One conductor has to join five things in an RF matching unit, 300 a year, at 13.56 MHz. Coordinates are right and up from a rotor's axis, seen from the front.

- Input rod, M3 screw, at -37.8, 48.6: 4.5 A
- Coil end, M4, at -20.4, 43.1: 22 A
- Fixed capacitor, M4, at -41.3, -22.9: 9 A
- Slip contact, four M3 at ±21, ±6.3: up to 15 A
- Insulating frame, 30 mm wide, two M3 at ±9, -19

Rod, fixed capacitor and slip contact meet the front face. Coil and frame meet the back, 1 mm behind. The coil's screw goes in from the back and the slip contact's from the front, with no room for a spanner on the other side. The rotor's shaft and its clip turn through the middle and need 7 mm radius.

All five neighbours meet two planes 1 mm apart, so the strap is a flat plate of 1 mm copper with no bends. I laser it and plate it with silver.

At this frequency current runs only about 0.02 mm deep, so width counts and thickness does not. The neck between the coil's lug and the slip contact carries 22 A and is at least 15 mm wide. Over 40 mm that is roughly 1.2 milliohm and 0.6 W.

Where a spanner cannot reach, the strap holds its own nuts: 4.2 mm holes take M3 clinch nuts for the slip contact, and a 5.4 mm hole takes an M4 one for the coil. At ±21 mm the M3 nuts lie beside the 30 mm frame. The other screws have plain clearance holes.

A 16 mm hole leaves 1 mm round the turning clip. Corners have radii of 3 to 5 mm, against arcs.

The part in build123d (millimetres):

```python
"""Input strap. Joins input rod, coil, slip spring and shunt capacitor; the rotor's axis is its origin."""

import math
from build123d import *

CLEAR = {2: 2.4, 3: 3.4, 4: 4.5, 5: 5.3}
CLINCH = {3: 4.2, 4: 5.4, 5: 6.4}
JACK_AT = (5.5, 89.5)
TUNE_AT, LOAD_AT = (-53, 57), (82, 30)
COIL_R = 26
COIL_OFF = (39.5, 3)
COIL_LEAN = 20
COIL_BOLTS = (35, 26)
STRAP = 1
COIL_X = TUNE_AT[0] + COIL_OFF[0]
COIL_Z = TUNE_AT[1] + COIL_OFF[1]
SHUNT_AT = (2, 18)
SPUR_M = 1
SPUR_TEETH = 28
WHEEL_TEETH = 52
SPUR_ANGLE = 15.75
MESH_PLAY = 0.2
CENTRES = SPUR_M * (SPUR_TEETH + WHEEL_TEETH) / 2 + MESH_PLAY
ROTOR_AT = (LOAD_AT[0] - CENTRES * math.cos(math.radians(SPUR_ANGLE)), LOAD_AT[1] + CENTRES * math.sin(math.radians(SPUR_ANGLE)))
FRAME_W = 30
STRAP_HOLES = [(-9, -19), (9, -19)]
SPRING_W = 50
SPRING_H = 26
FINGER_OFF = 6.3
SPRING_HOLES = [(x, y) for x in (-21, 21) for y in (-FINGER_OFF, FINGER_OFF)]
X = Vector(1, 0, 0)
Z = Vector(0, 0, 1)
DOWN = (Align.CENTER, Align.CENTER, Align.MAX)


def at(point, axis, x_dir=None):
    return Plane(origin=point, x_dir=x_dir, z_dir=axis).location


def on_z(places, z, way=1):
    return [at((x, y, z), Z * way, X) for x, y in places]


def polar(radius, angle, centre=(0, 0)):
    return centre[0] + radius * math.cos(math.radians(angle)), centre[1] + radius * math.sin(math.radians(angle))


COIL_IN = polar(COIL_BOLTS[0], 90 - COIL_LEAN, polar(COIL_R, -COIL_LEAN, (COIL_X, COIL_Z)))


def drilled(places, d, depth):
    with Locations(*places):
        Cylinder(d / 2, depth, align=DOWN, mode=Mode.SUBTRACT)


def rounded(*corners):
    """An outline from corners (x, y, radius)."""
    with BuildSketch(mode=Mode.PRIVATE) as outline:
        Polygon(*[c[:2] for c in corners], align=None)
        for x, y, radius in corners:
            if radius:
                fillet(outline.vertices().sort_by_distance((x, y, 0))[0], radius)
    return outline.sketch


jack, shunt, coil = [(x - ROTOR_AT[0], z - ROTOR_AT[1]) for x, z in (JACK_AT, SHUNT_AT, COIL_IN)]
side, seat, foot, left, top, under = SPRING_W / 2 + 1, SPRING_H / 2 + 1, STRAP_HOLES[0][1] - 5, jack[0] - 6, jack[1] + 6, coil[1] - 8
with BuildPart() as strap:
    extrude(rounded((left, top, 5), (left, under, 5), (coil[0] + 7, under, 3), (coil[0] + 7, seat, 3), (-side, seat, 3), (-side, -4, 5),
                    (shunt[0] - 7, shunt[1] + 6, 5), (shunt[0] - 7, shunt[1] - 7, 5), (shunt[0] + 7, shunt[1] - 7, 5), (-side, foot, 5),
                    (FRAME_W / 2, foot, 5), (side, -seat, 3), (side, seat, 3), (12, seat, 5), (-5, top, 5)), STRAP)
    for places, d in (([(0, 0)], 16), (SPRING_HOLES, CLINCH[3]), ([coil], CLINCH[4]), (STRAP_HOLES + [jack], CLEAR[3]), ([shunt], CLEAR[4])):
        drilled(on_z(places, STRAP), d, STRAP)

result = strap.part
```
